- Purpose: an upright wall between the motor bay and battery bay of a mobile robot, which also carries its deck.
- Datum: centre line, floor's top face, wall's front face.
- Floor slots, 20.3 mm long, at 55 and 140 mm each side.
- Lengthwise ribs: inner faces 178 mm each side. Wheel arms are lowered in from above just outside them.
- Deck: underside 253 mm up, with M6 screws 70 mm each side and 20 mm behind the front face. Only the deck's top is accessible when it is fitted.
- Two shelf lugs with tabs 10 mm wide and 4 mm thick enter the front, 120 mm each side, their tops 132 mm up.
- The battery begins 35 mm behind the front face and lifts straight out.
- Cooling air must pass forward.
- Load: 2.5 kN from the deck. 200 a year.

The wall must hold the deck up, take its screws and let air through. One sheet of 4 mm S235, laser cut with its top bent back, does all three.

The flange reaches 30 mm from the front face, which leaves 5 mm for the battery to pass. Its two 8.7 mm holes take clinch nuts, so the deck is screwed from above. They are drilled after welding through one jig for the whole deck.

The wall is 356 mm wide and stops at the ribs, so the wheel arms have a free way down.

Air passes a window of 160 × 98 mm low down and two of 130 × 70 mm above. The upper pair leaves the least steel: 28 + 40 + 28 = 96 mm. There the deck's load gives 2,500/(96 × 4) = 6.5 MPa of plain compression. Bending from the flange's offset comes on top, and the screwed-down deck limits it.

Four tabs locate the wall in the floor, and two slots take the shelf lugs.

CAD program (FreeCAD, mm):

```python
"""Rear bulkhead. Stands between the lengthwise ribs, so that the wheel arms go in from above.
x = 0 is the centre line, y the height over the ground, with the floor's top face at y = 42, and z = 0 the wall's front face."""

import math

import FreeCAD as App
import Part
from FreeCAD import Vector

T, BEND_R, FLANGE, FLANGE_HOLE = 4, 4, 30, 20
FLOOR_Z, FLOOR_T = 36, 6                         # the floor's underside over the ground, and its thickness; the whole chassis sees some 50 MPa in floor and upright plates when the payload stands on four feet at the deck's corners
BASE_Z, FRAME_Z = FLOOR_Z + FLOOR_T, 295
TAB_W, PLAY = 20, 0.3                            # tabs locate the webs for welding
REAR_RIB_X = 178
BULKHEAD_TABS = (-140, -55, 55, 140)
BAY_WINDOW, UPPER_WINDOW = (-80, 80, 62, 160), (195, 265)
REAR_BULKHEAD_SCREWS = (-70, 70)
DECK_NUT_HOLE = 8.7
LUG_TAB = 10
TRAY_Z = 174
PARTITION_LUG_X = 120
SIDES = (1, -1)


def web(outline, tabs, windows, lugs):
    """An upright plate of the chassis, with its height as y. Windows are (from, to, low, high), lugs (at, top, tab)."""
    points = [Vector(x, y, 0) for x, y in outline]
    plate = Part.Face(Part.makePolygon(points + points[:1])).extrude(Vector(0, 0, T))
    plate = plate.multiFuse([Part.makeBox(TAB_W, T + 0.5, T, Vector(at - TAB_W / 2, BASE_Z + 1 - (T + 0.5), 0))
                             for at in tabs])
    cuts = []
    for a, b, low, high in windows:
        window = Part.makeBox(abs(b - a), high - low, T, Vector(min(a, b), low, 0))
        cuts.append(window.makeFillet(10, [e for e in window.Edges if e.BoundBox.ZLength > T / 2]))
    for at, top, tab in lugs:
        cuts.append(Part.makeBox(tab + PLAY, T + PLAY, T,
                                 Vector(at - (tab + PLAY) / 2, top - T / 2 - (T + PLAY) / 2, 0)))
    return plate.cut(cuts)


def flanged(half, bottom, screws, **cuts):
    """A cross wall whose top is bent over toward +z, with holes for the deck's clinch nuts."""
    bend = FRAME_Z - T - BEND_R
    wall = web([(-half, bottom), (half, bottom), (half, bend), (-half, bend)], **cuts)

    def at(y, z):
        return Vector(-half, y, z)

    centre_z = T + BEND_R
    outer, inner = (T + BEND_R) * math.sqrt(0.5), BEND_R * math.sqrt(0.5)
    profile = Part.Wire([
        Part.Arc(at(bend, 0), at(bend + outer, centre_z - outer), at(FRAME_Z, centre_z)).toShape(),
        Part.makeLine(at(FRAME_Z, centre_z), at(FRAME_Z, FLANGE)),
        Part.makeLine(at(FRAME_Z, FLANGE), at(FRAME_Z - T, FLANGE)),
        Part.makeLine(at(FRAME_Z - T, FLANGE), at(FRAME_Z - T, centre_z)),
        Part.Arc(at(FRAME_Z - T, centre_z), at(bend + inner, centre_z - inner), at(bend, T)).toShape(),
        Part.makeLine(at(bend, T), at(bend, 0)),
    ])
    flange = Part.Face(profile).extrude(Vector(2 * half, 0, 0))
    holes = [Part.makeCylinder(DECK_NUT_HOLE / 2, T, Vector(x, FRAME_Z, FLANGE_HOLE), Vector(0, -1, 0))
             for x in screws]
    return wall.fuse(flange.cut(holes)).removeSplitter()


PARTITION_LUGS = [(s * PARTITION_LUG_X, TRAY_Z, LUG_TAB) for s in SIDES]
UPPER_WINDOWS = [(s * 20, s * 150, *UPPER_WINDOW) for s in SIDES]

result = flanged(REAR_RIB_X, BASE_Z, REAR_BULKHEAD_SCREWS, tabs=BULKHEAD_TABS, windows=[BAY_WINDOW] + UPPER_WINDOWS, lugs=PARTITION_LUGS)
Part.show(result)
```
